Under a kitchen sink, this part is screwed up by hand to clamp a disposer's fitting to the sink. The fitting's tube has an external right-hand thread, 85.2 mm across, 82.6 mm at the root and 3 mm in pitch, at full height from 5.5 to 30.5 mm below the fitting's shoulder. The part presses on a fibre washer of 86 mm bore and 112 mm outside, whose underside lies 4.8 to 16 mm below that shoulder, depending on the sink. It must hold if the machine is pushed up with 250 N. Wet fingers in a cramped cupboard have to turn it, and must not fit it upside down. Output is 30,000 a year.

Screwing by hand needs grip and light weight rather than great strength, so it is moulded in PP with 30% glass.

A 118 mm rim, 2.5 mm thick, backs the washer out to its edge. Below it a sleeve, which makes the nut 18 mm high in all, carries six ribs for wet fingers. A sunk arrow shows which way up it goes. Three small windows pierce each side; the slides that form them also form the arrows.

There is only one turn of thread, so two mould halves can meet in steps along it and draw straight, with no unscrewing core. It lies 10 to 13 mm below the top face. On the thickest sink it ends about 30 mm below the shoulder, just within the full thread.

One turn is enough. The 250 N acts 3.5 mm in from the sleeve, on a tooth 2.4 mm thick at its root and 278 mm long: 250 x 3.5 / 267 mm³ = 3.3 MPa.

The model, in CadQuery:

```python
"""Support nut. Its top face, which presses on the washer, is at z = 0, and the sleeve points down."""

import math

import cadquery as cq

DRAFT = 1
FLANGE_Z = 317  # foot of the fitting's tube, above the disposer's base; serves only to place the thread
NUT_Z = 375  # the nut's top face, above the same base
THREAD_R = 42.6
THREAD_ROOT = 41.3
PITCH = 3
THREAD_Z = 29.5
NUT_R, NUT_BORE_R, NUT_RIM_R, NUT_RIM_T, NUT_H, NUT_AT = 49, 45.6, 59, 2.5, 18, 57
NUT_THREAD_Z = FLANGE_Z + THREAD_Z + PITCH * (5 + NUT_AT / 360) - NUT_Z
NUT_RIBS, NUT_RIB_AT, NUT_RIB_R = 6, 8, 57
NUT_WINDOWS, NUT_WINDOW_W, NUT_WINDOW_H, NUT_WINDOW_Z = (-27, -6, 27), 9, 2.4, -7.5
NUT_ARROW_Y, NUT_ARROW_Z = -17.5, -11.5  # a sunk arrow shows which way up it goes


def filled(corners):
    """The solid of revolution between an open profile and the axis."""
    profile = [(0, corners[0][1]), *corners, (0, corners[-1][1])]
    return cq.Workplane("XZ").polyline(profile).close().revolve(360, (0, 0, 0), (0, 1, 0))


def helix(corners, z, turns=1):
    """A thread's section, swept along a right-hand helix that starts on +x at height z."""
    path = cq.Wire.makeHelix(PITCH, PITCH * turns, THREAD_R, cq.Vector(0, 0, z))
    return cq.Workplane("XZ").polyline([(r, z + h) for r, h in corners]).close().sweep(path, isFrenet=True)


def arrow_outline(grow):
    """The arrow's corners, with every side moved out by grow."""
    tip = grow * math.hypot(1.6, 2.8) / 1.6
    barb, foot = -2.8 - grow, -5 - grow
    wing, shaft = (tip - barb) * 1.6 / 2.8, 0.5 + grow
    return [(0, tip), (-wing, barb), (-shaft, barb), (-shaft, foot), (shaft, foot), (shaft, barb), (wing, barb)]


def nut_windows():
    """The three windows and the arrow on the nut's +x side."""
    windows = (
        cq.Workplane("YZ", origin=(30, NUT_ARROW_Y, NUT_ARROW_Z))
        .polyline(arrow_outline(0))
        .close()
        .workplane(offset=35)
        .polyline(arrow_outline(35 * math.tan(math.radians(0.6))))
        .close()
        .loft(ruled=True)
        .cut(cq.Workplane("XY").cylinder(2 * NUT_H, NUT_R - 0.6))
    )
    width, height = NUT_WINDOW_W - 0.4, NUT_WINDOW_H - 0.4
    spread = 2 * 35 * math.tan(math.radians(DRAFT))
    for y in NUT_WINDOWS:
        windows = windows.union(
            cq.Workplane("YZ", origin=(30, y, NUT_WINDOW_Z))
            .rect(width, height)
            .workplane(offset=35)
            .rect(width + spread, height + spread)
            .loft(ruled=True)
        )
    return windows


waist = NUT_THREAD_Z + PITCH / 2
nut = (
    filled([(NUT_R - 0.8, -NUT_H), (NUT_R - 0.3, 0.5 - NUT_H), (NUT_R, -NUT_RIM_T), (NUT_RIM_R - 0.6, -NUT_RIM_T), (NUT_RIM_R, 0.6 - NUT_RIM_T), (NUT_RIM_R, 0)])
    .edges("%CIRCLE")
    .filter(lambda e: abs(e.radius() - NUT_R) < 0.01)
    .fillet(1)
)

rib = (
    cq.Workplane("XY", origin=(NUT_RIB_R - 5, 0, -1))
    .placeSketch(cq.Sketch().rect(10, 3).vertices().fillet(1))
    .extrude(1.5 - NUT_H, taper=DRAFT)
)
for i in range(NUT_RIBS):
    nut = nut.union(rib.rotate((0, 0, 0), (0, 0, 1), NUT_RIB_AT + i * 360 / NUT_RIBS))

nut = nut.cut(filled([(NUT_BORE_R + 0.1, -NUT_H), (NUT_BORE_R, waist), (NUT_BORE_R + 0.25, 0)]))

tooth = [(THREAD_ROOT + 0.25, 0.35), (THREAD_R + 0.25, 1.1), (NUT_BORE_R + 0.8, 1.25)]
nut = nut.union(helix(tooth + [(r, -h) for r, h in tooth[::-1]], NUT_THREAD_Z, 0.97))  # one turn, so that the mould draws straight

windows = nut_windows()
for angle in (0, 180):
    nut = nut.cut(windows.rotate((0, 0, 0), (0, 0, 1), angle))

result = nut
```
